- The cam throws a door latch's blocking piece as the lock's plug turns. It works in condensation at -40 °C, for 25,000 cycles.
- Datum: lock body's rear face and plug axis.
- Latch: sweep radius 15 mm; the blocking piece runs from 6 to 13 mm.
- Plug: 12.93 mm shaft. It has four 2 mm cross holes at 6.9 mm, 45° apart, one of them in the web's plane at rest. A 2 x 16 mm spring pin joins cam and plug and must not stand out of the cam.
- One setting must rest the lug 30° from the web.
- Body: slot from 5 mm to the plug's clip at 14.18 mm; floor 15.5 mm below the axis. Apart from the lug, stay inside the 17 mm barrel; the lug must hide in the 10 mm web.
- Load: 1.5 N·m, or 100 N at the lug's tip.
- 20,000 a year.

The lug rubs on the latch for 25,000 cycles, so I choose steel. Injection moulding from powder gives ring and lug in one shot, with 0.5° of draft. Only the cross hole is drilled. Zinc plate with black passivation resists the damp.

The ring is 16.5 mm across, inside the barrel's outline and just longer than the 16 mm pin. Its 13.1 mm bore clears the plug. At 8.5 mm wide, from 5.3 to 13.8 mm, it covers the blocking piece and nominally clears wall and clip by 0.3 mm or more.

The lug is 5.4 mm thick. With 100 N at 6.75 mm from the ring, bending is about 675 / 41, or 16 MPa.

For a 30° rest with holes every 45°, the pin can stand 15°, 30°, 60° or 75° from the lug. The first two run into the lug or its 1.5 mm root radius, so I take 75°, the farthest.

CAD program (CadQuery, mm):

```python
"""Cam."""

from math import radians, sqrt, tan
import cadquery as cq

BORE_D = 13
CAM_SWEEP = 15  # DIN 18252
CAM_D = 16.5
CAM_W = 8.5
CAM_EDGE = 0.25
CAM_BORE = BORE_D + 0.1
CAM_DRAFT = 0.5  # moulded from steel powder instead of pressed
LUG_W, LUG_ROOT_R, LUG_TIP_R = 5.4, 1.5, 0.4
CAM_HOLE = -75  # from the lug
CROSS_X = 1.6  # from the cam's rear face
CROSS_D = 2


def moulded_cam():
    """Axis along Z, lug along X. Z = 0 is the cam's rear face, 5.3 mm in from the lock body's rear face."""
    y = LUG_W / 2
    root_x = sqrt((CAM_D / 2) ** 2 - y**2)
    tip_x = sqrt(CAM_SWEEP**2 - y**2)
    outline = (
        cq.Sketch()
        .segment((root_x, -y), (tip_x, -y))
        .arc((tip_x, -y), (CAM_SWEEP, 0), (tip_x, y))
        .segment((tip_x, y), (root_x, y))
        .arc((root_x, y), (-CAM_D / 2, 0), (root_x, -y))
        .assemble()
        .vertices("<X")
        .fillet(LUG_ROOT_R)
        .reset()
        .vertices(">X")
        .fillet(LUG_TIP_R)
        .reset()
    )
    bore = cq.Solid.makeCone(CAM_BORE / 2 + CAM_W * tan(radians(CAM_DRAFT)), CAM_BORE / 2, CAM_W)
    return (
        cq.Workplane("XY")
        .placeSketch(outline)
        .extrude(CAM_W, taper=CAM_DRAFT)
        .faces(">Z")
        .edges()
        .chamfer(CAM_EDGE)
        .cut(cq.Workplane(obj=bore))
    )


cross_hole = (
    cq.Workplane("YZ", origin=(0, 0, CROSS_X))
    .circle(CROSS_D / 2)
    .extrude(CAM_D, both=True)
    .rotate((0, 0, 0), (0, 0, 1), CAM_HOLE)
)

result = moulded_cam().cut(cross_hole)
```
